- Lowest plate of a 2.5 kg indoor robot with two driven wheels. It joins drives, casters and the posts that carry everything above.
- Datum: under the middle of the axle, x to the rear, y to the right, in mm. The underside is 10 above the floor.
- Posts, M3: (93, ±58), (-36, ±30).
- Drive brackets, M3: (±23, ±41), (±23, ±57).
- Rear casters: 18 mm cups pass through at (110, ±52); M3 at (115, ±65.6) and (105, ±38.4).
- Nose ball guide: 20 mm spigot at (-66, 0); M3 at (-66, ±17).
- Line sensor hung below: M3 at (-88, ±50); its 7 x 16 plug rises at (-88, 0), long side across.
- Tyres: inner faces at y = ±79.
- If the robot rocks back, the casters together take 20 N.
- One a year.

Twenty-four openings must agree with each other, and only one plate is needed. I laser-cut it from 5 mm acrylic, with outline and holes in one run.

The worst bending is at the rear bracket bolts: 20 N x 87 mm = 1,740 N mm. About 126 mm of width is left between the holes there, so the stress is 3.3 MPa, which acrylic carries easily.

The plate is 140 mm wide at the axle, which leaves 9 mm to each tyre. At the back it ends in two lobes of 22 mm radius, which keep nearly 6 mm of material outside the outer caster screws. It narrows to 104 mm ahead of them. In front, a 48 mm tongue carries the nose guide and leaves 5 mm beside its screws. An 18 mm crosspiece then spreads to reach the sensor's screws.

The caster and spigot holes are 0.4 mm over size, so the bought cups and the guide drop in. The sensor plug gets an 8 x 19 mm slot.

The part in CadQuery (millimetres):

```python
"""Bottom deck. x and y are the brief's; z = 0 is the plate's underside, 10 above the floor."""

import cadquery as cq

M3_WIDE = 3.6
PLAY = 0.4
BASE_Z = 10
BASE_T = 5
BASE_TOP = BASE_Z + BASE_T
NOSE_X, NOSE_WIDTH, NOSE_HALF, TONGUE_HALF = -88, 18, 58, 24
TONGUE_ROOT, AXLE_BAY, BASE_HALF, BASE_CORNER = -58, 32, 70, 6
WAIST_FROM, WAIST_TO, WAIST_HALF = 55, 75, 52
CASTER_X, CASTER_Y, LOBE_R, TAIL_X = 110, 52, 22, 100


def pairs(*spots):
    """Each spot on the left and on the right."""
    return [(x, side * y) for x, y in spots for side in (-1, 1)]


LOWER_POSTS = pairs((93, 58), (-36, 30))
SENSOR_WAY = (NOSE_X, 0, 8, 19)
WAY_CORNER = 3
MOTOR_FACE_Y = 67
BRACKET_T = 2
BRACKET_HOLES = [(side * 23, -back) for back in (12, 28) for side in (-1, 1)]
CASTER_CUP_D = 18
CASTER_PITCH = 29
CASTER_TURN = 70
NOSE_BALL_X = -66
GUIDE_SPIGOT_D = 20
GUIDE_PITCH = 34
GUIDE_HOLES = pairs((0, GUIDE_PITCH / 2))
SENSOR_PITCH = 100
BRACKETS = [cq.Location((0, side * (MOTOR_FACE_Y + BRACKET_T), BASE_TOP), (0, 0, 1), 90 - side * 90) for side in (-1, 1)]
CASTERS = [cq.Location((CASTER_X, side * CASTER_Y, BASE_Z), (0, 0, 1), side * CASTER_TURN) for side in (-1, 1)]
NOSE_GUIDE = cq.Location((NOSE_BALL_X, 0, BASE_TOP))


def spot(frame, x=0, y=0, z=0):
    """A point of a frame, in the frame that holds it."""
    return (frame * cq.Location((x, y, z))).toTuple()[0]


def plan(frame, spots):
    """Spots of a frame, seen from above."""
    return [spot(frame, *s)[:2] for s in spots]


def ears(x, y, pitch):
    return [(x + side * pitch / 2, y) for side in (-1, 1)]


BRACKET_SPOTS = [s for bracket in BRACKETS for s in plan(bracket, BRACKET_HOLES)]
CASTER_SPOTS = [s for caster in CASTERS for s in plan(caster, ears(0, 0, CASTER_PITCH))]
GUIDE_SPOTS = plan(NOSE_GUIDE, GUIDE_HOLES)
SENSOR_SPOTS = pairs((NOSE_X, SENSOR_PITCH / 2))


def span(length, middle=0):
    return middle - length / 2, middle + length / 2


def both_sides(half):
    """A closed outline from its right half, front to rear."""
    return [(x, -y) for x, y in half] + half[::-1]


def cable_way(x, y, length, width):
    return (
        cq.Workplane("XY")
        .box(length, width, BASE_T, centered=(True, True, False))
        .edges("|Z")
        .fillet(WAY_CORNER)
        .translate((x, y, 0))
    )


def is_corner(edge):
    v = edge.Center()
    return v.x < CASTER_X - LOBE_R or abs(v.y) < CASTER_Y and v.x < CASTER_X


nose_front, nose_rear = span(NOSE_WIDTH, NOSE_X)
outline = both_sides([(nose_front, NOSE_HALF), (nose_rear, NOSE_HALF), (nose_rear, TONGUE_HALF), (TONGUE_ROOT, TONGUE_HALF),
                      (-AXLE_BAY, BASE_HALF), (AXLE_BAY, BASE_HALF), (WAIST_FROM, WAIST_HALF), (WAIST_TO, WAIST_HALF),
                      (TAIL_X, BASE_HALF)])
lobes = cq.Workplane("XY").pushPoints(pairs((CASTER_X, CASTER_Y))).circle(LOBE_R).extrude(BASE_T)

deck = (
    cq.Workplane("XY")
    .polyline(outline)
    .close()
    .extrude(BASE_T)
    .union(lobes)
    .edges("|Z")
    .filter(is_corner)
    .fillet(BASE_CORNER)
)
deck = (
    deck.faces(">Z")
    .workplane(origin=(0, 0, BASE_T))
    .pushPoints(LOWER_POSTS + BRACKET_SPOTS + CASTER_SPOTS + GUIDE_SPOTS + SENSOR_SPOTS)
    .hole(M3_WIDE)
    .pushPoints(pairs((CASTER_X, CASTER_Y)))
    .hole(CASTER_CUP_D + PLAY)
    .pushPoints([(NOSE_BALL_X, 0)])
    .hole(GUIDE_SPIGOT_D + PLAY)
    .cut(cable_way(*SENSOR_WAY))
)

result = deck
```
